A small brushed motor drives a gear train through this pinion, at 14,800 rpm and up to 10.6 mN m. From the motor's front face, the 1.5 mm shaft ends at 3.6 mm, the motor's own boss takes the first 1.2 mm, and the mating wheel lies from 2.45 to 3.45 mm, with its axis 8.6 mm away: 57 teeth, module 0.25, 20 degrees, profile shift −0.5. The ratio is to be 4.75, the pinion turns in a 5 mm hole, and the maker of the 50,000 a year has no hob under module 0.3.

57 / 4.75 gives 12 teeth. Since they can't be hobbed here, they come with the stock: drawn brass pinion wire, drilled, parted off and broached to size.

Twelve teeth need a profile shift of at least 5 / 17 = 0.29 to escape undercut, so it is 0.3. That also leaves 0.52 mm of metal between roots and bore. The tips are 3.6 mm across, 0.7 mm clear of the hole all round.

The bore is 1.48 mm, up to 0.02 mm tight on the shaft. That stretches the thin rim by about 1.4% at the bore, which brass takes by yielding. For the first 1 mm the bore is 1.55 mm, a pilot that starts the pinion square; the outer 1.2 mm grips.

The pinion is 2.2 mm long, ends level with the shaft and clears the boss by 0.2 mm. Tooth force is only 10.6 / 1.5 ≈ 7 N.

The part in FreeCAD (millimetres):

```python
"""Motor pinion, its outer end on z = 0 and +Z toward the motor. Ductile brass. A pilot starts it square on the shaft; the outer end grips."""

import math
import FreeCAD as App
import Part
from FreeCAD import Vector


class Gear:
    def __init__(self, module, teeth, shift, backlash, z0, z1, topped=0):
        self.module = module
        self.teeth = teeth
        self.shift = shift
        self.backlash = backlash
        self.z0 = z0
        self.z1 = z1
        self.topped = topped


PRESSURE_ANGLE = 20
MOTOR_PINION = Gear(0.25, 12, 0.3, 0.02, 26, 28.2, 0.1)
SHAFT_PRESS = 0.02
BREAK = 0.1
MOTOR_SHAFT = 1.5
PINION_BORE, PINION_PILOT, PINION_PILOT_L = MOTOR_SHAFT - SHAFT_PRESS, 1.55, 1


def tip_d(gear):
    return gear.module * (gear.teeth + 2 + 2 * gear.shift - 2 * gear.topped)


def root_d(gear):
    return gear.module * (gear.teeth - 2.5 + 2 * gear.shift)


def polar(radius, angle):
    return Vector(radius * math.cos(angle), radius * math.sin(angle), 0)


def gear_outline(gear):
    """Involute teeth, the first on +X."""
    angle, pitch = math.radians(PRESSURE_ANGLE), math.tau / gear.teeth
    base, root, tip = gear.module * gear.teeth / 2 * math.cos(angle), root_d(gear) / 2, tip_d(gear) / 2
    involute = lambda a: math.tan(a) - a
    thick = (math.pi / 2 + 2 * gear.shift * math.tan(angle) - gear.backlash / gear.module) / gear.teeth
    half = lambda r: min(thick + involute(angle) - involute(math.acos(min(base / r, 1))), 0.48 * pitch)
    start = max(base, root)
    flank = (start, (start + tip) / 2, tip)
    edges = []
    for k in range(gear.teeth):
        mid = k * pitch
        if start > root:
            edges.append(Part.LineSegment(polar(root, mid - half(root)), polar(start, mid - half(start))).toShape())
        edges.append(Part.Arc(*[polar(r, mid - half(r)) for r in flank]).toShape())
        edges.append(Part.Arc(polar(tip, mid - half(tip)), polar(tip, mid), polar(tip, mid + half(tip))).toShape())
        edges.append(Part.Arc(*[polar(r, mid + half(r)) for r in reversed(flank)]).toShape())
        if start > root:
            edges.append(Part.LineSegment(polar(start, mid + half(start)), polar(root, mid + half(root))).toShape())
        edges.append(Part.Arc(polar(root, mid + half(root)), polar(root, mid + pitch / 2), polar(root, mid + pitch - half(root))).toShape())
    return Part.Face(Part.Wire(edges))


def face_width(gear):
    return gear.z1 - gear.z0


width = face_width(MOTOR_PINION)
pinion = gear_outline(MOTOR_PINION).extrude(Vector(0, 0, width))
pinion = pinion.cut(Part.makeCylinder(PINION_BORE / 2, width))
pinion = pinion.cut(Part.makeCylinder(PINION_PILOT / 2, PINION_PILOT_L, Vector(0, 0, width - PINION_PILOT_L)))
pinion = pinion.cut(Part.makeCone(PINION_PILOT / 2, PINION_PILOT / 2 + BREAK, BREAK, Vector(0, 0, width - BREAK)))

result = pinion
Part.show(result)
```
